Two joints of our robot arm are driven by belts from servo motors with a 60 mm flange, and each motor needs a carrier that lets the fitter set the belt's tension. That's two per arm, 400 a year.

Take the motor's shaft as origin, with x along the belt. The motor has a 50 mm pilot, 3 mm long, and clearance holes for M4 on a 70 mm circle, at 45° to the axes; its flange is 6.5 mm thick and its screws are M4 × 12. The castings offer M4 threads at (±20, ±44) on a flat seat. In the tighter of the two places the pocket is 78 mm along x and 102 mm across. The motor must move 1.5 mm each way along x. Peak torque is 1.6 N m on a pulley of 25.5 mm radius.

A flat plate does the whole job. It is laser cut from 6 mm 6061-T6, with no tooling to pay for, and measures 64 × 99 mm. In the 78 mm pocket it keeps at least 5.5 mm free at each end after sliding 1.5 mm.

The motor's screws come through its flange, so the threads are in the plate. An M4 × 12 screw passes 6.5 mm of flange and has 5.5 mm left, which the 6 mm plate takes in full.

Four slots, 4.5 mm wide with 3 mm of travel along x, give the 1.5 mm each way. The belt's driving pull is 1.6 / 0.0255 = 63 N, shared by four M4 screws that clamp the plate by friction.

A laser edge isn't true enough to centre a motor. The middle hole is therefore cut 0.6 mm small, then bored to 50 mm in the same set-up as the threads.

CAD program (CadQuery, mm):

```python
"""Large motor plate."""

import cadquery as cq

CLEAR_4 = 4.5  # ISO 273
MOTOR_PILOT, MOTOR_PCD, MOTOR_SCREWS = 50, 70, 4

PLATE_T = 6  # motor plates
PLATE_60_SLOTS = [(-20, 44), (-20, -44), (20, 44), (20, -44)]
BELT_TRAVEL = 3

plate = (
    cq.Workplane("XY")
    .box(64, 99, PLATE_T, centered=(True, True, False))
    .edges("|Z")
    .fillet(6)
)

# motor pilot
plate = plate.faces(">Z").workplane(origin=(0, 0, PLATE_T)).hole(MOTOR_PILOT)

# motor threads
plate = (
    plate.faces(">Z")
    .workplane(origin=(0, 0, PLATE_T))
    .polarArray(MOTOR_PCD / 2, 45, 360, MOTOR_SCREWS)
    .hole(4)
)

# slots
plate = (
    plate.faces(">Z")
    .workplane(origin=(0, 0, PLATE_T))
    .pushPoints(PLATE_60_SLOTS)
    .slot2D(BELT_TRAVEL + CLEAR_4, CLEAR_4)
    .cutThruAll()
)

result = plate
```
